Fixed foot of a 60 kg jointed arm; it holds the waist joint, its motor and belt. Datum: waist axis at table level, +y to the rear, angles from +x.
- Table: four M8 screws, within 300 × 340 mm.
- Reducer: 115 mm pilot seated at z 172, twelve M5 from below on a 100 mm circle. Its 142 mm output turns from z 192 upward.
- Turntable: underside at z 220, sealed by a lip ring in a 160 mm seat. A 16 mm stop pin at radius 118, angle 42°, takes 2.5 kN. To set the joint's zero, an 8 mm pin passes through the turntable into the foot at radius 118, angle 142°.
- Motor: 60 mm square, hanging from z 121 to 8, 80 mm out at 135°. Two M6 pillars end at z 158, 48 mm out and 45 mm to each side.
- Connector panel 188 × 104 mm at y 150. Plates 82 × 92 mm at x 118 (y 46, z 72) and x −118 (y 4, z 112).
- 400 N m tipping, 300 N m twist; IP54.
- 400 a year.

The part is a closed housing with an inner deck and faces on all sides. Welded up, it would be a dozen plates that warp before machining, so I cast it in A356 in sand, round one core, with 1.2° of draft. The index lug under the turntable's rim overhangs the drafted wall by 13 mm, so the pattern carries it as a loose piece.

Walls are 10 mm at front and rear and about 15 mm at the sides, where the hatch plates screw on. The foot is 20 mm thick under the M8 heads. The deck keeps 14 mm under the reducer, but 9 mm at the sunk screw heads and over the belt, and the roof is 17 mm.

The reducer's pilot, the seal's seat and the well round the turning ring are cut from above. From below come the deck's underside, sunk seats for the M5 heads, and a 5 mm deep way over the belt, so that the belt can be lifted off its pulley.

The stop pin sits in a reamed hole 35 mm deep, in a thick boss left beside the core. The underside is recessed 8 mm, so a 4 mm bottom plate on a 1 mm seal stays clear of the table.

CAD program (CadQuery, mm):

```python
"""Base."""

import math
import cadquery as cq

X, Y, Z = cq.Vector(1, 0, 0), cq.Vector(0, 1, 0), cq.Vector(0, 0, 1)
FAR = 600


class Bore:
    def __init__(self, mouth, out, d, depth, lead=0):
        self.mouth, self.out, self.d, self.depth, self.lead = mouth, out, d, depth, lead


class Holes:
    def __init__(self, points, out, d, depth, kind="clear"):
        self.points, self.out, self.d, self.depth, self.kind = points, out, d, depth, kind


def polar(r, degrees):
    return r * math.cos(math.radians(degrees)), r * math.sin(math.radians(degrees))


def side(r, degrees):
    """A point round an axis that lies along y; the angle rises from +x toward +z."""
    x, z = polar(r, degrees)
    return cq.Vector(x, 0, z)


def oblong(x0, x1, z0, z1, r):
    """The corners (x, z, radius) of a rounded rectangle."""
    return [(x0 + r, z0 + r, r), (x1 - r, z0 + r, r), (x1 - r, z1 - r, r), (x0 + r, z1 - r, r)]


POSE = {"J1": 90, "J2": 8, "J3": 82, "J4": 0, "J5": 90, "J6": 0}
DRAFT = 1.2
STOCK = 2.5
LEAD = 0.5
PITCH = {3: 0.5, 4: 0.7, 5: 0.8, 6: 1, 8: 1.25, 10: 1.5, 12: 1, 16: 1.5}  # M12 and M16 are fine
CLEAR = {3: 3.4, 4: 4.5, 5: 5.5, 6: 6.6, 8: 9, 10: 11}
J1_UNIT = {"pilot": 115, "pilot_pcd": 100, "pilot_screws": 12}
J1_PLATE = 6
J1_CENTRES = 80
J1_MOTOR_ANGLE = 135
J1_MOTOR_Z = 121
J1_MOTOR_WAY = cq.Plane((0, 0, 0), (*polar(1, J1_MOTOR_ANGLE), 0), (0, 0, 1))  # x runs outward through the motor
J1_PILLARS = [(-32, -45), (-32, 45)]  # from the motor: outward, across
SEAL_DEPTH = 4
ZERO_PIN = 8
BASE_TOP, BASE_WALL, BASE_ROOF, FOOT = 218, 10, 201, 20
BASE_PLAN = [(-57, -44, 60), (57, -44, 60), (93, 84, 24), (-93, 84, 24)]
BASE_INSIDE = [(x - math.copysign(5, x), y, r - BASE_WALL) for x, y, r in BASE_PLAN]  # thicker at the sides
FOOT_PLAN = oblong(-128, 128, -122, 132, 10)
DATUM_FRONT, DATUM_SIDE = -120, -126  # the two machined edges of the foot
GRIP_HALF, GRIP_HEIGHT, GRIP_BACK = 68, 10, -110
BOX_HALF, BOX_HEIGHT, BOX_BACK = 96, 112, 150  # connector box
DECK_UNDER, DECK_TOP, DECK_SINK = 158, 172, 5
BOTTOM_RECESS = 8
HATCH_X, HATCH_SIZE, HATCH_WINDOW = 118, (82, 92), (64, 74)
BATTERY_HATCH = cq.Plane((HATCH_X, 46, 72), Y, X)
BELT_HATCH = cq.Plane((-HATCH_X, 4, 112), -Y, -X)  # way to the J1 belt and its clamp screws
HATCHES = BATTERY_HATCH, BELT_HATCH
FOOT_HOLES = Holes([cq.Vector(s * x, y, 0) for x, y in ((80, -110), (112, 119)) for s in (-1, 1)], -Z, CLEAR[8], FOOT)
J1_WELL = Bore(cq.Vector(0, 0, BASE_TOP), Z, 150, BASE_TOP - BASE_ROOF + 1)
J1_SEAL_SEAT = Bore(cq.Vector(0, 0, BASE_TOP), Z, 160, SEAL_DEPTH, LEAD)
J1_SEAT = Bore(cq.Vector(0, 0, DECK_TOP + 4), Z, J1_UNIT["pilot"], 4, LEAD)
DECK_BORE = Bore(cq.Vector(0, 0, DECK_TOP), Z, 80, DECK_TOP - DECK_UNDER + STOCK)
DECK_FACE = Bore(cq.Vector(0, 0, DECK_UNDER - STOCK), -Z, 148, STOCK)
DECK_HOLES = Holes([cq.Vector(*polar(J1_UNIT["pilot_pcd"] / 2, 15 + 360 * k / J1_UNIT["pilot_screws"]), DECK_TOP) for k in range(J1_UNIT["pilot_screws"])], Z, CLEAR[5], DECK_TOP - DECK_UNDER - DECK_SINK)
DECK_SINKS = [Bore(cq.Vector(p.x, p.y, DECK_UNDER), -Z, 9.5, DECK_SINK) for p in DECK_HOLES.points]
BELT_WAY, BELT_WAY_ROOF = [(0, 0, 31.5), (*polar(J1_CENTRES, J1_MOTOR_ANGLE), 31.5)], DECK_UNDER + DECK_SINK
PILLAR_HOLES = Holes([J1_MOTOR_WAY.toWorldCoords((J1_CENTRES + u, v, DECK_UNDER)) for u, v in J1_PILLARS], -Z, 6, 18, "tap through")
BOTTOM_HOLES = Holes([cq.Vector(s * x, y, BOTTOM_RECESS) for x, y in ((40, -99), (112, -30), (112, 70), (76, 103)) for s in (-1, 1)], -Z, 4, 8.5, "tap")
PANEL_HOLES = Holes([cq.Vector(s * x, BOX_BACK, z) for x, rows in ((BOX_HALF - 9, (12, 56, 100)), (29, (10, 102))) for z in rows for s in (-1, 1)], Y, 4, 9, "tap")
HATCH_SPOTS = [(y, z) for y in (-35, 35) for z in (-40, 40)]
HATCH_HOLES, BELT_HATCH_HOLES = (Holes([hatch.toWorldCoords(p) for p in HATCH_SPOTS], hatch.zDir, 4, 7.5, "tap") for hatch in HATCHES)
INSPECTION_HOLE = Holes([cq.Vector(*BASE_PLAN[1][:2], 196) + cq.Vector(*polar(56, -45), 0)], cq.Vector(*polar(1, -45), 0), 8, 15, "tap through")
INDEX_LUG, INDEX_UNDER = oblong(-6, 13, -9, 9, 3), 206  # stands out from under the turntable's rim, over the inspection plug
INDEX_SEAT = cq.Plane((INSPECTION_HOLE.points[0].x, INSPECTION_HOLE.points[0].y, INDEX_UNDER), INSPECTION_HOLE.out, Z)
J1_STOP_RADIUS = 118
J1_STOP_ANGLE = 42
J1_STOP_PIN = (16, 45)
J1_STOP_SLEEVE = (24, 10)
J1_STOP_HOLE = Holes([cq.Vector(*polar(J1_STOP_RADIUS, J1_STOP_ANGLE), BASE_TOP)], Z, J1_STOP_PIN[0], J1_STOP_PIN[1] - J1_STOP_SLEEVE[1], "ream")
J1_ZERO_RADIUS, J1_ZERO_ANGLE = 118, 232
BASE_ZERO_HOLE = Holes([cq.Vector(*polar(J1_ZERO_RADIUS, J1_ZERO_ANGLE - POSE["J1"]), BASE_TOP)], Z, ZERO_PIN, 10, "ream")
JACK_RADIUS, JACK_ASIDE = 144, 6.4  # the screw that draws the J1 motor plate outward, through the rear corner
JACK_FACE = Bore(J1_MOTOR_WAY.toWorldCoords((JACK_RADIUS + 3, JACK_ASIDE, J1_MOTOR_Z + J1_PLATE / 2)), J1_MOTOR_WAY.xDir, 8, 3)
JACK_HOLE = Holes([JACK_FACE.mouth - JACK_FACE.out * JACK_FACE.depth], JACK_FACE.out, CLEAR[3], 13)
FOOT_CLIP_HOLE = Holes([cq.Vector(FOOT_PLAN[1][0] + FOOT_PLAN[1][2], 55, -STOCK) + side(16, 90 + DRAFT)], side(1, DRAFT), 4, 7, "tap")


def outline(corners, plane="XY", offset=0.0, inset=0.0):
    """A closed wire of arcs round the corners (x, y, radius) and the tangents between them."""
    corners = [(x, y, r - inset) for x, y, r in corners]
    following = corners[1:] + corners[:1]
    normals = [math.atan2(b[1] - a[1], b[0] - a[0]) - math.acos((a[2] - b[2]) / math.dist(a[:2], b[:2])) for a, b in zip(corners, following)]
    rim = lambda c, angle: (c[0] + c[2] * math.cos(angle), c[1] + c[2] * math.sin(angle))
    path = cq.Workplane(plane).workplane(offset=offset).moveTo(*rim(corners[0], normals[-1]))
    for k, corner in enumerate(corners):
        start, end = normals[k - 1], normals[k]
        sweep = (end - start) % math.tau
        path = path.threePointArc(rim(corner, start + sweep / 2), rim(corner, end)).lineTo(*rim(following[k], end))
    return path.close()


def mound(corners, height, edge):
    """The outline raised from z = 0 with draft, its top edge rounded."""
    return outline(corners).extrude(height, taper=DRAFT).faces(">Z").edges().fillet(edge)


def turned(profile, start, way):
    """Revolves a profile of (radius, height) about an axis from start."""
    body = cq.Workplane("XZ").polyline(profile).close().revolve(360, (0, 0, 0), (0, 1, 0))
    return body.val().moved(cq.Location(cq.Plane(start, normal=way)))


def block(x=(-FAR, FAR), y=(-FAR, FAR), z=(-FAR, FAR)):
    return cq.Workplane().box(x[1] - x[0], y[1] - y[0], z[1] - z[0], centered=False).translate((x[0], y[0], z[0]))


def centred(size, r, at=(0, 0)):
    return oblong(at[0] - size[0] / 2, at[0] + size[0] / 2, at[1] - size[1] / 2, at[1] + size[1] / 2, r)


def bore(s):
    r = s.d / 2
    mouth = [(r, -s.lead), (r + s.lead, 0)] if s.lead else [(r, 0)]
    return cq.Workplane(obj=turned([(0, -s.depth), (r, -s.depth), *mouth, (0, 0)], s.mouth, s.out))


def pilot_of(holes):
    """Diameter and full depth of the drill that goes before a tap or reamer."""
    return (holes.d - 0.2, holes.depth + 1) if holes.kind == "ream" else (holes.d - PITCH[holes.d], holes.depth + 2 * PITCH[holes.d])


def drill(*patterns):
    tools = []
    for h in patterns:
        profile = [(0, 0.5), (h.d / 2, 0.5), (h.d / 2, -h.depth), (0, -h.depth)]
        if h.kind in ("tap", "ream"):
            d, depth = pilot_of(h)
            profile[3:] = [(d / 2, -h.depth), (d / 2, -depth), (0, -depth - d / 2 * math.tan(math.radians(20)))]
        tools += [turned(profile, p, h.out) for p in h.points]
    return cq.Workplane().newObject(tools)


def base_skin():
    # the body on its foot, with a fillet where they meet
    skin = (
        mound(BASE_PLAN, BASE_TOP + 2 * STOCK, 5)
        .union(mound(FOOT_PLAN, FOOT + STOCK, 3))
        .edges(cq.selectors.BoxSelector((-119, -106, FOOT + STOCK - 0.1), (119, 110, FOOT + STOCK + 0.1)))
        .fillet(3)
        .translate((0, 0, -STOCK))
    )
    skin = skin.union(mound(oblong(-BOX_HALF, BOX_HALF, 60, BOX_BACK + 30, 10), BOX_HEIGHT + STOCK, 6).translate((0, 0, -STOCK)))
    for hatch in HATCHES:
        x, y, z = (hatch.origin - hatch.zDir * 7.5).toTuple()
        pad = mound(centred((24, HATCH_SIZE[0] + 10), 5, (x, y)), z + HATCH_SIZE[1] / 2 + 5, 2)
        skin = skin.union(pad.translate((0, 0, -STOCK)))
    return skin.union(outline(INDEX_LUG, INDEX_SEAT).extrude(BASE_TOP + STOCK - INDEX_UNDER))


def base_room():
    # above the deck, then below it
    room = mound(BASE_INSIDE, BASE_ROOF + STOCK, 5).translate((0, 0, -STOCK)).cut(block(z=(-FAR, DECK_TOP + 4)))
    room = room.union(cq.Workplane(origin=(0, 0, DECK_UNDER - 5)).circle(DECK_BORE.d / 2 - STOCK).extrude(30))
    room = room.union(mound(BASE_INSIDE, DECK_UNDER, 5).translate((0, 0, -STOCK)))
    room = room.union(cq.Workplane(origin=(0, 0, BASE_ROOF - 5)).circle(J1_WELL.d / 2 - STOCK).extrude(BASE_TOP + STOCK - BASE_ROOF + 5))
    room = room.union(outline(oblong(16 - BOX_HALF, BOX_HALF - 16, 17, BOX_HEIGHT - 17, 8), "XZ", -(BOX_BACK + 10)).extrude(BOX_BACK + 10 - 80))
    stop = J1_STOP_HOLE.points[0]
    room = room.cut(cq.Workplane(origin=(stop.x + 4, stop.y + 4, DECK_TOP)).circle(24).extrude(BASE_TOP - DECK_TOP))
    for hatch in HATCHES:
        room = room.union(outline(centred(HATCH_WINDOW, 6), hatch, -23).extrude(32))
    return room


part = base_skin().cut(base_room())
part = part.intersect(block((DATUM_SIDE, FAR), (DATUM_FRONT, BOX_BACK), (0, BASE_TOP)))
part = part.cut(block(x=(HATCH_X, FAR), z=(FOOT + 3, FAR)))
part = part.cut(block(x=(-FAR, -HATCH_X), z=(FOOT + 3, FAR)))
part = part.cut(outline(BASE_PLAN, inset=-1).extrude(BOTTOM_RECESS))
part = part.cut(outline(oblong(-GRIP_HALF, GRIP_HALF, GRIP_BACK - 30, GRIP_BACK, 8)).extrude(GRIP_HEIGHT))
for seat in (J1_WELL, J1_SEAL_SEAT, J1_SEAT, DECK_BORE, DECK_FACE, *DECK_SINKS, JACK_FACE):
    part = part.cut(bore(seat))
part = part.cut(outline(BELT_WAY, offset=BELT_WAY_ROOF).extrude(-DECK_SINK - STOCK))
part = part.cut(drill(FOOT_HOLES, DECK_HOLES, PILLAR_HOLES, BOTTOM_HOLES, PANEL_HOLES, HATCH_HOLES, BELT_HATCH_HOLES, INSPECTION_HOLE, J1_STOP_HOLE, BASE_ZERO_HOLE, JACK_HOLE, FOOT_CLIP_HOLE))

result = part
```
